The lower half of a small sampling valve. Datum: the joint with the upper half, z up.

- Upper half, polycarbonate: flange 12.5 mm across, a spigot 10.0 mm across and 0.8 mm long, and round it a pointed ridge 0.35 mm high at 11.2 mm. The joint is permanent and tight at 1 bar.
- Between them sits a rubber stem with a bellows 6.8 mm across. Left free, it would reach to z −10.4; it needs 1.3 mm of preload and room to bulge when pushed. Liquid comes up through its hollow foot.
- Below, a female luer lock adapter is screwed on: 6% taper, 4.3 mm at the mouth, 7.5 mm deep, hub 6.7 mm, lugs 7.78 mm across.

Users hold the valve here while pressing in a syringe with about 25 N. Ethanol wipes, gamma rays, culture inside; 20,000 a year.

The upper half's ridge is there to be melted, so the housing is of the same polycarbonate and the two are welded by ultrasound. A 10.1 mm socket locates the spigot, and its chamfered edge leads it in and takes flash.

The stem's preload sets the chamber's floor: 10.4 − 1.3 = 9.1 mm below the joint. The chamber is 8.2 mm across at the floor, which leaves the bellows 0.7 mm all round to bulge. A hole that widens from 1.8 to 2.0 mm feeds the stem.

Below the floor, 1.4 mm thick, stands a male luer tip 7.5 mm long and 3.94 mm at its end. It goes 6 mm into the adapter before it wedges. A collar 10 mm across surrounds it, with an 8 mm bore for the thread that draws in the lugs.

Fingers hold a waist that narrows from 12.5 to about 10.8 mm, with 1.3 mm of wall left. Injection moulding needs an unscrewing core for the thread and two slides for the waist.

The part in OpenSCAD (millimetres):

```openscad
// Valve housing, with its joint to the upper half at z = 20. Male luer lock below, the stem's chamber above; the chamfer of the spigot's socket leads it in and takes the weld's flash.

$fn = 96;

LUER_MOUTH = 4.3;
LUER_TIP = 3.94;
LUER_L = 7.5;
LUER_TAPER = 0.06;
LUER_WEDGE = 0.04;  // interference of the tightened adapter
LOCK_D = 8;
HUB_END = 8.7;
VALVE_D = 12.5;
VALVE_WAIST = 10.5;
WAIST_Z = 14.7;
VALVE_COLLAR = 10;
WELD_Z = 20;
SPIGOT_D = 10;
SPIGOT_L = 0.8;
SPIGOT_PLAY = 0.1;
MALE_Z = HUB_END - (LUER_MOUTH + LUER_WEDGE - LUER_TIP) / LUER_TAPER;
VALVE_Z = MALE_Z + 2.1;
FLOOR_Z = MALE_Z + LUER_L + 1.4;
CHAMBER_D = 8.2;
VALVE_BORE = 1.8;

function xy(c) = [c[0], c[1]];

// Points of the arc of radius r that rounds corner p between a and b.
function rounded(a, p, b, r, steps = 16) =
    let (
        u = (a - p) / norm(a - p),
        v = (b - p) / norm(b - p),
        half = acos(u * v) / 2,
        centre = p + (u + v) / norm(u + v) * r / sin(half),
        start = p + u * r / tan(half) - centre,
        from = atan2(start[1], start[0]),
        sweep = sign(cross(p - a, b - p)) * (180 - 2 * half)
    )
    [for (i = [0 : steps])
        let (t = from + sweep * i / steps)
        centre + r * [cos(t), sin(t)]];

// A face from corners [x, y] or [x, y, radius].
module outline(corners) {
    n = len(corners);
    polygon([for (i = [0 : n - 1])
        let (c = corners[i])
        each len(c) > 2
            ? rounded(xy(corners[(i + n - 1) % n]), xy(c), xy(corners[(i + 1) % n]), c[2])
            : [c]]);
}

// A solid round z from corners [r, z] or [r, z, radius].
module turned(corners) {
    rotate_extrude() outline(corners);
}

root = MALE_Z + LUER_L;
r = VALVE_D / 2;
socket = (SPIGOT_D + SPIGOT_PLAY) / 2;

turned([
    [VALVE_BORE / 2, MALE_Z],
    [LUER_TIP / 2, MALE_Z],
    [LUER_TIP / 2 + LUER_L * LUER_TAPER / 2, root],
    [LOCK_D / 2, root],
    [LOCK_D / 2, VALVE_Z],
    [VALVE_COLLAR / 2, VALVE_Z],
    [VALVE_COLLAR / 2, 6.3],
    [r - 0.3, 6.3, 0.3],
    [r - 0.3, 8.2],
    [r, 8.4],
    [r, 9.4],
    [VALVE_WAIST / 2 - 0.3, WAIST_Z, 16],
    [r, WELD_Z],
    [socket + 0.2, WELD_Z],
    [socket, WELD_Z - 0.4],
    [socket, WELD_Z - SPIGOT_L],
    [CHAMBER_D / 2 + 0.1, WELD_Z - SPIGOT_L],
    [CHAMBER_D / 2, FLOOR_Z],
    [VALVE_BORE / 2 + 0.1, FLOOR_Z]
]);
```
